Design the straight middle of a thigh for a walking machine that is shaken at every step. It spans from a hip piece, whose shoulder is 58 mm below the hip axis, to a knee piece, whose shoulder is 338 mm below it; both have square plugs that will be cut to suit its inside. Two U-shaped collars, 30.4 mm wide inside and with 2.05 mm radii in their corners, grip its outside from the inward side.

Screws enter through the inward wall only: M4 at 62 and 110 mm, M5 at 76 and 96 mm. Two 4 mm spring pins cross the leg from side to side at 287 and 325 mm, and a 4 mm setting rod passes across at 200 mm. Knee blows bend the thigh fore and aft with up to 30 N m. Four a year are wanted at low cost.

The collars call for a 30 mm square outside and nothing along the length changes, so stock 6063-T6 tube does the job: saw it to 280 mm and drill it. Its outer corners need the 2 mm radius drawn, or the collars won't seat on the inward wall; sharper stock is filed to it where the collars sit. Milling a thigh from solid would cost far more for the same shape.

The wall is 3 mm. Bending is no problem: 30 N m on a section modulus of about 2,600 mm³ is 12 MPa. The pins need the thickness more. Set 38 mm apart, they see 30 N m / 38 mm = 790 N each, which over two walls of 3 × 4 mm is 33 MPa.

All holes are drilled from the side, so they lie near the neutral plane of fore-and-aft bending. Screw holes are 4.5 and 5.5 mm and go through the inward wall only; the 4 mm holes for pins and setting rod go right through.

CAD program (FreeCAD, mm):

```python
"""Outer thigh tube."""

import FreeCAD as App
import Part
from FreeCAD import Vector

CLEAR = {3: 3.4, 4: 4.5, 5: 5.5, 6: 6.6}
THIGH = 380
TUBE, TUBE_R = 30, 2
THIGH_WALL = 3
SETTING_Z, SETTING_HOLE = -200, 4  # a rod through the four thighs keeps them in line while clamps and stopper are tightened
OUTER_BOSS_END = 58
OUTER_SCREWS_Z = (-76, -96)  # hold the outer tube on its spigot
HIP_SCREW = 5
BAR_DOWN, COLLAR_SPAN = 86, 48  # below the hip; between the two collars
STOPPER_SCREW = 4
TONGUE_TOP = 42
KNEE_PINS_Z, KNEE_PIN = (55, 93), 4


def hole(at, along, d, depth):
    return Part.makeCylinder(d / 2, depth, Vector(*at), along)


X = Vector(1, 0, 0)
COLLARS_Z = (-BAR_DOWN + COLLAR_SPAN / 2, -BAR_DOWN - COLLAR_SPAN / 2)
OUTER_SCREWS = [*[(z, STOPPER_SCREW) for z in COLLARS_Z], *[(z, HIP_SCREW) for z in OUTER_SCREWS_Z]]


def leg_tube(top, bottom, wall=THIGH_WALL):
    length = top - bottom
    outer = Part.makeBox(TUBE, TUBE, length, Vector(-TUBE / 2, -TUBE / 2, bottom))
    corners = [e for e in outer.Edges if abs(e.CenterOfMass.z - (top + bottom) / 2) < 1e-3]
    outer = outer.makeFillet(TUBE_R, corners)
    bore = TUBE - 2 * wall
    inner = Part.makeBox(bore, bore, length + 2, Vector(-bore / 2, -bore / 2, bottom - 1))
    return outer.cut(inner)


THIGH_TUBE_END = -THIGH + TONGUE_TOP
THIGH_HOLES = [((TUBE / 2, 0, SETTING_Z), -X, SETTING_HOLE, TUBE), *[((TUBE / 2, 0, -THIGH + z), -X, KNEE_PIN, TUBE) for z in KNEE_PINS_Z]]
OUTER_TUBE_HOLES = [*[((TUBE / 2, 0, z), -X, CLEAR[m], TUBE / 2) for z, m in OUTER_SCREWS], *THIGH_HOLES]

p = leg_tube(-OUTER_BOSS_END, THIGH_TUBE_END)
for h in OUTER_TUBE_HOLES:
    p = p.cut(hole(*h))

result = p
Part.show(result)
```
